This is the right half of a twin-motor gearbox under a small robot's deck. Datum: x to the rear from the deck's middle, y right from the middle plane, z from the shafts' level.

- Motor: axis y = 7.6 mm, front face x = -4; 20.1 mm round, 15.1 over flats, 25 long, nose 6.1 x 1.6. It slides in from the front.
- Eyelets, 4 mm round and 3 long, seat at y = 10.9, 15.9 and 18.6, at x = 12.5, 26 and 39.5. The last carries 15 N.
- The first two hold 3 mm shafts, which end at y = 19.5.
- Gears reach up to 10.85 mm from these axes.
- A centre wall fills y = 0 to 1. Its posts at x = 0.7, z = ±7.3 end at y = 11 and take 2.9 x 13 tapping screws. A fifth screw arrives from the left at x = 38.5, z = -8.5.
- Deck underside: z = 11.5, with an M3 screw at (20.3, 24.1) and a 2.7 mm wide slot at (13.6, 22.6).
- 3,000 a year.

One moulding has to hold a motor, three bearings and its own place on the deck, so I mould it in ABS, with two slides. The side wall is 1.6 mm thick and the floor 1.3 mm. The deck closes the top. The gears reach further than the floor's inner face, so the floor has two windows.

Bosses carry the eyelets right up to the gears, in 3.95 mm seats that squeeze them by 0.05 mm. Behind the eyelets the gear-shaft bores stop the shafts from leaving.

The motor is held by a snap arm 1.6 mm thick and 22.6 mm long, with a 1.2 mm barb behind its end cap. Fitting it strains the arm by 3 x 1.6 x 1.2 / (2 x 22.6²), about 0.6%, which ABS takes.

The rear boss has a pilot hole for the fifth screw. A 3 mm ear has a slot for the M3 screw and a 2.5 mm peg that squares the box to the deck. A further bore, 13.5 mm from the middle shaft, allows a second gear layout.

The model, in CadQuery:

```python
"""Gearbox right side.

x runs to the rear, and z to the right from the middle plane. y runs up from the shafts' level while the part is drawn;
the last step mirrors it, so that in the result y runs down.
"""

import math
import cadquery as cq

DRAFT = 0.6
SHUT_OFF = 3.5
LEAD_IN = 0.3
M3_CLEAR = 3.2
SHAFT_D = 3  # gear shafts
RUNNING_BORE, SHAFT_CLEAR = 3.2, 3.4  # moulded bores in which a shaft turns, and which shafts pass freely
MODULE = 0.5
PINION_TEETH = 12
WHEEL_TEETH = 42
CENTRES = MODULE * (PINION_TEETH + WHEEL_TEETH) / 2
OUTPUT_X = 39.5
MIDDLE_X = OUTPUT_X - CENTRES
CROWN_X = MIDDLE_X - CENTRES
GEAR_SHAFT_L = 39
EYELET_L = 3
EYELET_SEAT = 3.95  # a light fit: a gear or hub stands close before each flange, so that no eyelet can leave its seat
MOTOR_X, MOTOR_Y = -4, 7.6  # its front face and its axis
MOTOR_D, MOTOR_FLATS, CAN_L, END_CAP_L = 20.1, 15.1, 20, 5
NOSE_D = 6.1
BOX_HALF, BOX_Y, BOX_WALL, FLOOR_T, CENTRE_Y = 11.5, 21, 1.6, 1.3, 1
POCKET_X, POCKET_PLAY, SLIT_X, SLIT_W = -11.9, 0.1, -6.6, 1.4
NECK_Y, NECK_END_X, CHAMBER_X, BRIDGE_END_X, FLOOR_END_X = 17.3, 4.5, 7.3, 5.6, 34.4
FRONT_SCREW_X, FRONT_SCREW_Z, SCREW_SEAT_Y, SCREW_SPLIT_Y = 0.7, 7.3, 15.3, 11
REAR_SCREW_X, REAR_SCREW_Z, REAR_BOSS_Y = 38.5, -8.5, 10  # inboard of the final gears
TAPPING_CLEAR = 3.1
TAPPING_PILOT = 2.3
SCREW_BOSS_R = 3
HEAD_ROOM = 6.4
SPARE_X, SPARE_Z = MIDDLE_X + 11.8, 6.5  # the output hole of the gearbox's second layout
BOSS_R = 3.2
OUTER_BOSS_R = 3.3
OUTER_BOSS_Y = 22.5
CROWN_BOSS_Y, STEP_BOSS_Y, OUTPUT_BOSS_Y = 10.9, 15.9, 18.6  # the bosses reach each gear from both sides, and need no spacers
WINDOW_X, FLOOR_WINDOW_L, FLOOR_WINDOW_Y = (CROWN_X, MIDDLE_X), 8.4, 11  # the gears dip into the floor
ARM_HALF, ARM_END_X, GRIP_X, GRIP_Y, GRIP_HALF, BARB, BARB_PLAY = 5.7, -32.3, -22, 18.3, 3.5, 1.2, 0.2
EAR_T, EAR_BASE, EAR_R, EAR_SLOT_L = 3, 12, 3.6, 4.4
PEG_X = 13.6
PEG_Y = 22.6
PEG_D = 2.5
PEG_H = 2.4
HEADER_Y = 24.13
REAR_POST_X = 20.32


def lean(height, draft=DRAFT):
    """What the draft adds over that height."""
    return abs(height) * math.tan(math.radians(draft))


def polar(radius, degrees, centre=(0, 0)):
    return centre[0] + radius * math.cos(math.radians(degrees)), centre[1] + radius * math.sin(math.radians(degrees))


def level(z):
    return cq.Workplane("XY", origin=(0, 0, z))


def upright(y):
    """Drawn in x and z; extrudes toward -y."""
    return cq.Workplane("XZ", origin=(0, y, 0))


def across(x):
    """Drawn in z and y; extrudes toward -x."""
    return cq.Workplane("ZY", origin=(x, 0, 0))


def outline(plane, *corners):
    return plane.polyline(corners).close()


def panel(plane, x0, x1, y0, y1, radius=0):
    sketch = cq.Sketch().push([((x0 + x1) / 2, (y0 + y1) / 2)]).rect(abs(x1 - x0), abs(y1 - y0)).reset()
    if radius:
        sketch = sketch.vertices().fillet(radius).reset()
    return plane.placeSketch(sketch)


def discs(plane, radius, *centres):
    return plane.pushPoints(centres).circle(radius)


ROOM_HALF = BOX_HALF - FLOOR_T
BULKHEAD_X = MOTOR_X + BOX_WALL
POCKET_R, POCKET_Y = MOTOR_D / 2 + POCKET_PLAY, MOTOR_Y + MOTOR_FLATS / 2 + POCKET_PLAY
ARM_Y = POCKET_Y + BOX_WALL
FRONT_SCREWS = (FRONT_SCREW_X, FRONT_SCREW_Z), (FRONT_SCREW_X, -FRONT_SCREW_Z)
GEAR_SHAFTS = (CROWN_X, 0), (MIDDLE_X, 0)
SIDE_BOSSES = (CROWN_X, CROWN_BOSS_Y), (MIDDLE_X, STEP_BOSS_Y), (OUTPUT_X, OUTPUT_BOSS_Y)
WALL_REAR = (FLOOR_END_X, -BOX_HALF), (FLOOR_END_X, -4.8), (OUTPUT_X, -3), (OUTPUT_X + 1.5, 3), (SPARE_X + 2.5, SPARE_Z + 2), (SPARE_X - 0.5, BOX_HALF)
NOSE_SEAT_R = NOSE_D / 2 + 0.05


def pocket_section(x, radius, flat, start, flare=0):
    """Half of the two motors' outline: round outside the motor's axis, flat at the side, and open toward the middle."""
    rise = math.sqrt(radius**2 - (flat - MOTOR_Y) ** 2)
    bend = math.degrees(math.asin((flat - MOTOR_Y) / radius))
    return (
        across(x)
        .moveTo(MOTOR_Y, radius)
        .lineTo(start, radius + flare)
        .lineTo(start, -radius - flare)
        .lineTo(MOTOR_Y, -radius)
        .threePointArc(polar(radius, -90 + bend / 2, (MOTOR_Y, 0)), (flat, -rise))
        .lineTo(flat, rise)
        .threePointArc(polar(radius, 90 - bend / 2, (MOTOR_Y, 0)), (MOTOR_Y, radius))
        .close()
    )


def motor_room():
    room = pocket_section(MOTOR_X + 1, POCKET_R, POCKET_Y, 0, lean(MOTOR_Y)).extrude(-POCKET_X)
    plan = (POCKET_X - 2, 0), (MOTOR_X + lean(POCKET_Y), 0), (MOTOR_X, POCKET_Y), (MOTOR_X, BOX_Y), (POCKET_X - 2, BOX_Y)
    return room.intersect(outline(upright(BOX_HALF), *plan).extrude(2 * BOX_HALF))


def chamber_plan(front):
    """The inside of the gear chamber, seen from the deck, from the bridge's edge or the bulkhead to the open rear."""
    inner, rear = BOX_Y - BOX_WALL, OUTPUT_X + 10
    return *front, (BRIDGE_END_X, NECK_Y - BOX_WALL + 0.3), (CHAMBER_X + 0.9, inner), (rear, inner), (rear, 0)


def gear_room():
    inner, seat = BOX_Y - BOX_WALL, SCREW_SEAT_Y - BOX_WALL
    plan = chamber_plan([(BULKHEAD_X - lean(seat), 0), (BULKHEAD_X, seat), (BRIDGE_END_X - lean(seat), seat)])
    room = outline(upright(BOX_HALF), *plan).extrude(2 * BOX_HALF)
    section = (0, ROOM_HALF + lean(inner)), (0, -ROOM_HALF - lean(inner)), (BOX_Y, -ROOM_HALF + lean(BOX_WALL)), (BOX_Y, ROOM_HALF - lean(BOX_WALL))
    room = room.intersect(outline(across(2 * OUTPUT_X), *section).extrude(4 * OUTPUT_X))
    # cores the band between the screw heads
    room = room.union(panel(level(seat), BULKHEAD_X + 0.3, BRIDGE_END_X + 1, -2.5, 2.5).extrude(NECK_Y - BOX_WALL - seat))
    for way in (1, -1):  # the front screws' bosses
        boss = panel(level(seat), MOTOR_X - 3, FRONT_SCREW_X + SCREW_BOSS_R, way * (FRONT_SCREW_Z - SCREW_BOSS_R), way * (BOX_HALF + 3), SCREW_BOSS_R)
        room = room.cut(boss.extrude(SCREW_SPLIT_Y - seat, taper=DRAFT))
    return room


def nose_slot(x, start):
    """The bulkhead's slot for the motor's nose, open toward the middle."""
    r = NOSE_SEAT_R
    return (
        across(x)
        .moveTo(MOTOR_Y, r)
        .lineTo(start, r + lean(MOTOR_Y - start))
        .lineTo(start, -r - lean(MOTOR_Y - start))
        .lineTo(MOTOR_Y, -r)
        .threePointArc((MOTOR_Y + r, 0), (MOTOR_Y, r))
        .close()
    )


def gearbox_ear():
    """It is pegged into the deck, and held to it by the M3 screw."""
    screw, peg = (REAR_POST_X, HEADER_Y), (PEG_X, PEG_Y)
    ear = (
        upright(BOX_HALF)
        .moveTo(*polar(EAR_R, 115, screw))
        .lineTo(*polar(PEG_D, 135, peg))
        .lineTo(PEG_X - PEG_D, BOX_Y)
        .lineTo(screw[0] + EAR_BASE / 2, BOX_Y)
        .lineTo(*polar(EAR_R, 30, screw))
        .threePointArc(polar(EAR_R, 90, screw), polar(EAR_R, 115, screw))
        .close()
        .extrude(2 * EAR_T)
    )
    under = BOX_HALF - EAR_T
    below = (0, 0), (under - lean(HEADER_Y), 0), (under + lean(HEADER_Y), 2 * HEADER_Y), (0, 2 * HEADER_Y)
    ear = ear.cut(outline(cq.Workplane("YZ"), *below).extrude(2 * OUTPUT_X))
    ear = ear.cut(upright(BOX_HALF).pushPoints([screw]).slot2D(EAR_SLOT_L, M3_CLEAR, 90).extrude(2 * EAR_T))
    ear = ear.union(discs(upright(BOX_HALF), PEG_D / 2, peg).extrude(-PEG_H))
    return ear.faces(">Y").edges().chamfer(LEAD_IN)


def floor_window(x):
    return panel(upright(-BOX_HALF), x - FLOOR_WINDOW_L / 2, x + FLOOR_WINDOW_L / 2, -CENTRE_Y, FLOOR_WINDOW_Y, 1)


def rear_lug(z):
    start = (FLOOR_END_X - 1, -BOX_HALF)
    lug = (
        cq.Sketch()
        .polygon([start, (REAR_SCREW_X, -BOX_HALF), (REAR_SCREW_X, -ROOM_HALF + 0.8), (FLOOR_END_X - 1, -ROOM_HALF - 0.4), start])
        .push([(REAR_SCREW_X, REAR_SCREW_Z)])
        .circle(SCREW_BOSS_R)
        .reset()
        .clean()
    )
    return level(z).placeSketch(lug)


inner, hook = BOX_Y - BOX_WALL, MOTOR_X - CAN_L - END_CAP_L - BARB_PLAY

# motor pocket
case = pocket_section(MOTOR_X - 0.1, BOX_HALF, ARM_Y, 0.05).extrude(MOTOR_X - POCKET_X + 1.5)
shut_off = (POCKET_X - lean(BOX_Y, SHUT_OFF), ARM_Y - BOX_Y), (0, ARM_Y - BOX_Y), (0, ARM_Y + BOX_Y), (POCKET_X + lean(BOX_Y, SHUT_OFF), ARM_Y + BOX_Y)
case = case.intersect(outline(upright(BOX_Y), *shut_off).extrude(2 * BOX_Y))

# neck and gear chamber
plan = (MOTOR_X - 0.4, CENTRE_Y), (FLOOR_END_X + 1.2, CENTRE_Y), (FLOOR_END_X, inner), (FLOOR_END_X, BOX_Y), (CHAMBER_X, BOX_Y), (NECK_END_X, NECK_Y), (MOTOR_X - 0.2, NECK_Y)
case = case.union(outline(upright(BOX_HALF), *plan).extrude(2 * BOX_HALF))
case = case.cut(motor_room()).cut(gear_room())
case = case.cut(outline(upright(BOX_HALF), *chamber_plan([(BRIDGE_END_X - lean(NECK_Y), 0)])).extrude(2 * FLOOR_T))
case = case.cut(nose_slot(BULKHEAD_X + 0.2, 0).extrude(BOX_WALL + 0.4))
for x in WINDOW_X:
    case = case.cut(floor_window(x).extrude(-2 * FLOOR_T))

# the wall's rear end, and the bosses of the shafts
case = case.union(outline(level(inner), *WALL_REAR, (FLOOR_END_X, BOX_HALF)).extrude(BOX_WALL))
for centre in ((MIDDLE_X, 0), (OUTPUT_X, 0), (SPARE_X, SPARE_Z)):
    case = case.union(discs(level(inner), OUTER_BOSS_R, centre).extrude(OUTER_BOSS_Y - inner, taper=DRAFT))
for x, face in SIDE_BOSSES:
    case = case.union(discs(level(inner), BOSS_R, (x, 0)).extrude(face - inner, taper=DRAFT))
    case = case.cut(discs(level(face), EYELET_SEAT / 2, (x, 0)).extrude(EYELET_L))
case = case.cut(discs(level(GEAR_SHAFT_L / 2 + 0.3), SHAFT_CLEAR / 2 - 0.05, *GEAR_SHAFTS).extrude(CROWN_BOSS_Y - GEAR_SHAFT_L / 2, taper=-DRAFT))
for centre, d in (((MIDDLE_X, 0), SHAFT_D - 0.4), ((OUTPUT_X, 0), SHAFT_CLEAR), ((SPARE_X, SPARE_Z), RUNNING_BORE)):
    case = case.cut(discs(level(OUTER_BOSS_Y), d / 2, centre).extrude(STEP_BOSS_Y - OUTER_BOSS_Y, taper=DRAFT))

# screws
for x, z in FRONT_SCREWS:
    way = math.copysign(1, z)
    head = panel(level(SCREW_SEAT_Y), x - HEAD_ROOM / 2, x + HEAD_ROOM / 2, z - way * HEAD_ROOM / 2, z + way * 2 * HEAD_ROOM, 2)
    case = case.cut(head.extrude(NECK_Y))
case = case.cut(discs(level(SCREW_SEAT_Y), TAPPING_CLEAR / 2, *FRONT_SCREWS).extrude(SCREW_SPLIT_Y - SCREW_SEAT_Y, taper=-DRAFT))
case = case.union(rear_lug(CENTRE_Y).extrude(REAR_BOSS_Y - CENTRE_Y, taper=DRAFT))
lug_hole = TAPPING_PILOT - lean(REAR_BOSS_Y)
case = case.cut(discs(level(CENTRE_Y), lug_hole / 2, (REAR_SCREW_X, REAR_SCREW_Z)).extrude(REAR_BOSS_Y - CENTRE_Y, taper=-DRAFT))

# snap arm, whose barb holds the motor's end cap
for way in (1, -1):
    case = case.cut(panel(level(MOTOR_Y), POCKET_X - 2, SLIT_X, way * ARM_HALF, way * (ARM_HALF + SLIT_W)).extrude(NECK_Y))
case = case.union(panel(level(POCKET_Y), ARM_END_X, POCKET_X + 1, -ARM_HALF, ARM_HALF).extrude(BOX_WALL))
case = case.union(panel(level(ARM_Y), ARM_END_X, GRIP_X, -GRIP_HALF, GRIP_HALF, 0.5).extrude(GRIP_Y - ARM_Y))
tip = POCKET_Y - POCKET_PLAY - BARB
barb = outline(upright(GRIP_HALF), (hook, POCKET_Y), (hook, tip), (hook - 0.5, tip), (ARM_END_X, POCKET_Y))
case = case.union(barb.extrude(2 * GRIP_HALF))

case = case.union(gearbox_ear())

result = case.mirror("XZ")
```
